Two rollers turning against each other lift dirt into a robot vacuum cleaner. Design the outer skin of the rear one.

- Inside it are two end caps, 21.55 mm in diameter, and a soft core between them.
- Length available between the end fittings: 171.6 mm.
- The front roller's axis is 30 mm away, and its blades reach 14.7 mm from that axis. The chamber's arch has a radius of 15.7 mm.
- A guard below the roller ends 14 mm from its axis, and the skin has to reach past it to the floor.
- It turns at 1,300 rpm on hard floor and rugs, pressed down by only about 0.5 N. Hair must slide off, and the drive must run quietly.
- It must yield to grit and small objects.
- 500,000 a year.

Hair winds into bristles, so the skin has solid vanes instead. TPU is flexible, wears well and can be injected. The vanes strip out of a split mould, and two cores that meet in the middle form the bore.

The tube is 170 mm long with a 1.4 mm wall, thin enough to give way over the soft core. Eight vanes reach 14.7 mm from the axis. That is 0.7 mm past the guard, 0.6 mm short of the front roller's blades and 1 mm inside the arch. They narrow from about 1.3 mm at the root to 0.7 mm at the tip, so the tips bend first.

The vanes form chevrons, twisted by 45° in each half. Eight vanes also stand 45° apart, so one begins to touch the floor as the last one leaves it. This avoids a thump per vane. Between them, 112 short dashes stand 1.2 mm high. They end 13.4 mm from the axis, 0.6 mm short of the guard's underside, so they don't touch a hard floor. There they only push coarse dirt along; on rugs they also brush the pile.

The part in CadQuery (millimetres):

```python
"""Rear sheath."""

import math
import cadquery as cq

ROLLER_L = 170
SHEATH_D = 24.4
SHEATH_BORE = 21.6
VANE_R = 14.7
SIDES = (1, -1)


def polar(r, angle, at=(0, 0)):
    return at[0] + r * math.cos(math.radians(angle)), at[1] + r * math.sin(math.radians(angle))


def vanes(count, twist, root, tip_lean):
    """Chevron vanes: each half is a twisted rib."""
    r = SHEATH_D / 2
    half = (
        cq.Workplane("XY")
        .polyline([polar(r - 0.5, -root), polar(VANE_R, tip_lean - 1.4), polar(VANE_R, tip_lean + 1.4), polar(r - 0.5, root)])
        .close()
        .twistExtrude(ROLLER_L / 2, twist)
    )
    vane = half.union(half.mirror("XY", (0, 0, ROLLER_L / 2)))
    return [vane.rotate((0, 0, 0), (0, 0, 1), 360 * k / count).val() for k in range(count)]


REAR_VANES = 8
REAR_TWIST = -45
DASHES = 7

sheath = cq.Workplane("XY").circle(SHEATH_D / 2).circle(SHEATH_BORE / 2).extrude(ROLLER_L)
sheath = sheath.union(cq.Workplane("XY").newObject(vanes(REAR_VANES, REAR_TWIST, 3.6, -4)))

slope = math.degrees(math.atan(math.radians(REAR_TWIST) * SHEATH_D / ROLLER_L))
dash = cq.Workplane("YZ").workplane(offset=SHEATH_D / 2 - 0.4).rect(1, 6.5).extrude(1.6).val()
along = [(k + 0.5) / DASHES for k in range(DASHES)]
dashes = [
    dash.moved(
        cq.Location((0, 0, ROLLER_L / 2 * (1 + s * t)), (0, 0, 1), 360 * (k + 0.5) / REAR_VANES + REAR_TWIST * t)
        * cq.Location((0, 0, 0), (1, 0, 0), -s * slope)
    )
    for k in range(REAR_VANES)
    for t in along
    for s in SIDES
]

result = sheath.union(cq.Workplane("XY").newObject(dashes))
```
